The large sheet panels of a server cabinet need a stiffener behind the skin. One design serves the two side panels and the rear panel. Positions run from the middle of the panel.

- The skin is 0.91 mm steel, about 1,097 high; the stiffener stands upright on its inside.
- Rear panel: air slots begin 45 either side of the centre line.
- Side panels: air slots begin 361 above and below the middle.
- Behind the skin, 40 mm is free.
- Somebody may lean on the panel with 200 N at its middle; it should spring back.
- The panel is painted with the stiffener in place, and is used indoors.

Quantity: 3,000 a year.

A top hat gives two flat feet for the spot welds and keeps most of its metal away from the skin. I fold it from 0.91 mm DC01 steel, the same gauge as the panel, so the welds join equal sheets.

It is 700 mm long and 70 wide, inside both sets of air slots. The hat is 36 mm wide and 12 high, with feet of 17 mm for the electrodes.

Together with the strip of skin under it, the section has about 417 mm³. If it carried the push alone over the panel's whole height, 200 × 1,097 / 4 = 55 N m would give 132 MPa, just below the 140 MPa yield I assume. The rest of the skin helps. Beyond the rib's ends the skin is on its own, so springing back has to be tested there.

The ends are open, so paint can run out.

CAD program (OpenSCAD, mm):

```openscad
// Panel rib.

$fn = 96;

THIN = 0.91;
RIB_L = 700;
RIB_W = 70;
RIB_TOP = 36;
RIB_H = 12;

foot = RIB_W / 2;
web = RIB_TOP / 2 - THIN;

function arc(centre, r, from, to) =
    let (steps = $fn / 4)
    [for (i = [0 : steps])
        let (a = from + (to - from) * i / steps)
        centre + r * [cos(a), sin(a)]];

function reverse(points) = [for (i = [len(points) - 1 : -1 : 0]) points[i]];

// One face of the sheet from the crown to the right rim;
// r is its radius at the upper fold
function half_skin(r) =
    let (r_foot = 3 * THIN - r)
    concat(
        arc([web - THIN, RIB_H - 2 * THIN], r, 90, 0),
        arc([web + 2 * THIN, 2 * THIN], r_foot, 180, 270),
        [[foot, 2 * THIN - r_foot]]
    );

// The same face from rim to rim
function skin(r) =
    let (half = half_skin(r))
    concat([for (p = reverse(half)) [-p.x, p.y]], half);

module profile() {
    // inside of the upper bends, then outside
    polygon(concat(skin(THIN), reverse(skin(2 * THIN))));
}

rotate([90, 0, 0])
    linear_extrude(height = RIB_L, center = true)
        profile();
```
